An electronic skin reads 100 touch points on a 10 × 10 mm area of an artificial fingertip, and this part carries its ten columns and all leads to a small circuit board. The fingertip is round, with a radius of 7.9 mm. The board is 0.8 mm thick and 24 mm wide, lies in a plane through the finger's axis and starts 9.5 mm from it. Its contacts are on both faces, ten to a face at 1.5 mm pitch. Clips press on them between 10 and 29 mm from the axis, and 1 mm steel pins stand through the board's mid-line at 10.9 and 28.3 mm. The sensing area is on the side away from the board. A separate backing, 0.25 mm thick, lies outside this part and takes the clamping pull. A window in it, 12 mm square, leaves this part bare over the sensing area, where a light touch must pass through the part with little spread. The ten rows are on a second film inside this part, and lap onto their leads here at 1.8 mm pitch, between 10 and 14.5 mm round the finger from the middle of the sensing area. Use is in a dry laboratory; 100 a year.

Touch points 1 mm apart call for a film much thinner than that, or one touch presses several. I take copper-clad polyester 0.05 mm thick, of which 0.012 mm is copper, with its copper inward. One unbroken sheet of copper would short all columns and leads together. So the copper is first etched into ten columns at 1 mm pitch, each running on into its lead on one tail, and ten separate leads for the rows on the other. A laser then cuts the film, and it is formed to the finger. Between the columns, gaps of 0.2 mm are enough. The leads have gaps of 0.9 mm where the rows lap onto them and 0.7 mm on the board's contacts, so that a small shift does not bridge two of them.

The clips press along two lines, about 3 mm either side of the board's mid-line. The contacts are therefore strips 8 mm long that lie across both lines, between the two pins. The copper keeps 1 mm clear of the pin holes, or a steel pin would short it. To pass the first pin and reach their contacts, the leads part, five to each side, and narrow to 0.5 mm with gaps as wide.

It is one band, 20 mm wide. That covers the 10 mm sensing area with 5 mm to spare on each side and leaves room for ten leads side by side on each tail. The band follows the 7.9 mm radius round the finger. It then turns outward on bends of just over 1 mm radius into two flat tails, one for each face of the board.

The tails are 21 mm long and end 29.9 mm from the axis, so they fill the whole length under the clips. Two holes of 1.05 mm in each tail fit the board's pins and keep the leads on their contacts.

The model, in CadQuery:

```python
"""Sensor patch."""

import math
import cadquery as cq

PATCH_WIDE = 20
PATCH_T = 0.3  # this film and its backing together
PATCH_R = 7.9
PATCH_TAIL, PATCH_BEND, PATCH_FLAT = 21, 0.8, 0.5
FACE_T = 0.05
COPPER_T = 0.012  # of that thickness, the copper on the inner face
REGISTER_X = (10.9, 28.3)
REGISTER_LEN = 4
REGISTER_HOLE = 1.05
NODE_T = 0.8
COLUMN_PITCH, COLUMN_GAP, COLUMN_X = 1, 0.2, -6.2  # the columns run straight up to this x, 5.3 round the finger from the sensing area's middle
LAP_PITCH, LAP_GAP, LAP_X = 1.8, 0.9, (-2.4, 2.1)  # between these x, 10 to 14.5 round the finger, the rows lap onto their leads
LEAD_FROM, LEAD_PITCH, LEAD_GAP, FAN_END = 5, 1, 0.5, 7  # beyond x = FAN_END the leads run beside the contacts, the first so far from the mid-line
CONTACT_PITCH, CONTACT_LEN, CONTACT_GAP = 1.5, 8, 0.7  # strips across each tail, between the pins


def patch_neck():
    """Where the band turns into a tail: the bend's centre, and its angle."""
    y, radial = NODE_T / 2 + PATCH_T + PATCH_BEND, PATCH_R + PATCH_T + PATCH_BEND
    x = math.sqrt(radial ** 2 + PATCH_FLAT ** 2 - y * y)
    return x, y, math.atan2(x, y) - math.atan2(PATCH_FLAT, radial)


def filled(height):
    """All that lies within the band and its tails, up to a height over the inner face."""
    x, y, angle = patch_neck()
    ring_r, bend_r = PATCH_R + height, PATCH_BEND + PATCH_T - height
    ring_x, ring_y = ring_r * math.sin(angle), ring_r * math.cos(angle)
    bend_x, bend_y = x - bend_r * math.sin(angle), y - bend_r * math.cos(angle)
    mid_x, mid_y = x - bend_r * math.sin(angle / 2), y - bend_r * math.cos(angle / 2)
    tail_y = y - bend_r
    return (
        cq.Workplane("XY")
        .moveTo(x + PATCH_TAIL, tail_y)
        .lineTo(x, tail_y)
        .threePointArc((mid_x, mid_y), (bend_x, bend_y))
        .lineTo(ring_x, ring_y)
        .threePointArc((-ring_r, 0), (ring_x, -ring_y))
        .lineTo(bend_x, -bend_y)
        .threePointArc((mid_x, -mid_y), (x, -tail_y))
        .lineTo(x + PATCH_TAIL, -tail_y)
        .close()
        .extrude(PATCH_WIDE / 2, both=True)
    )


def band(inside, outside):
    """A layer of the band round the fingertip and of its two tails, between two heights over its inner face."""
    return filled(outside).cut(filled(inside))


def copper_lines(way, start, straight, pitch, gap):
    """Ten copper lines on one tail's half of the band, as prisms along Y: straight at that pitch, then spread to both sides of the pins, then across the tail as contacts."""
    wide, lead, strip = (pitch - gap) / 2, (LEAD_PITCH - LEAD_GAP) / 2, (CONTACT_PITCH - CONTACT_GAP) / 2
    lines = cq.Workplane("XZ")
    for k in range(10):
        side, step = (-1) ** k, k // 2
        x, z, out = sum(REGISTER_X) / 2 + (k - 4.5) * CONTACT_PITCH, (step + 0.5) * pitch, LEAD_FROM + step * LEAD_PITCH
        outline = [(start, z - wide), (straight, z - wide), (FAN_END, out - lead), (x - strip, out - lead), (x - strip, -CONTACT_LEN / 2),
                   (x + strip, -CONTACT_LEN / 2), (x + strip, out + lead), (FAN_END, out + lead), (straight, z + wide), (start, z + wide)]
        lines = lines.polyline([(u, side * v) for u, v in outline[::side]]).close()
    return lines.extrude(-way * (PATCH_R + 1))


def etched():
    """What is etched away between the copper lines, down to the polyester."""
    column_ends = (  # the columns' ends, on the rows' side
        cq.Workplane("XZ", origin=(COLUMN_X - PATCH_R / 2, 0, 0))
        .rarray(1, COLUMN_PITCH, 1, 10)
        .rect(PATCH_R, COLUMN_PITCH - COLUMN_GAP)
        .extrude(PATCH_R + 1)
    )
    return (
        band(-0.1, COPPER_T)  # begins inside the band, for a clean cut
        .cut(copper_lines(1, -PATCH_R - 1, COLUMN_X, COLUMN_PITCH, COLUMN_GAP))
        .cut(copper_lines(-1, *LAP_X, LAP_PITCH, LAP_GAP))
        .cut(column_ends)
    )


def make_sensor_patch():
    """A thin film, its two tails on the node board's strips. Its copper face lies inward: ten columns with their leads to one tail,
    and ten leads from the rows to the other, parted by etching"""
    register_holes = (
        cq.Workplane("XZ")
        .pushPoints([(at, 0) for at in REGISTER_X])
        .circle(REGISTER_HOLE / 2)
        .extrude(REGISTER_LEN, both=True)
    )
    return band(0, FACE_T).cut(etched()).cut(register_holes)


result = make_sensor_patch()
```
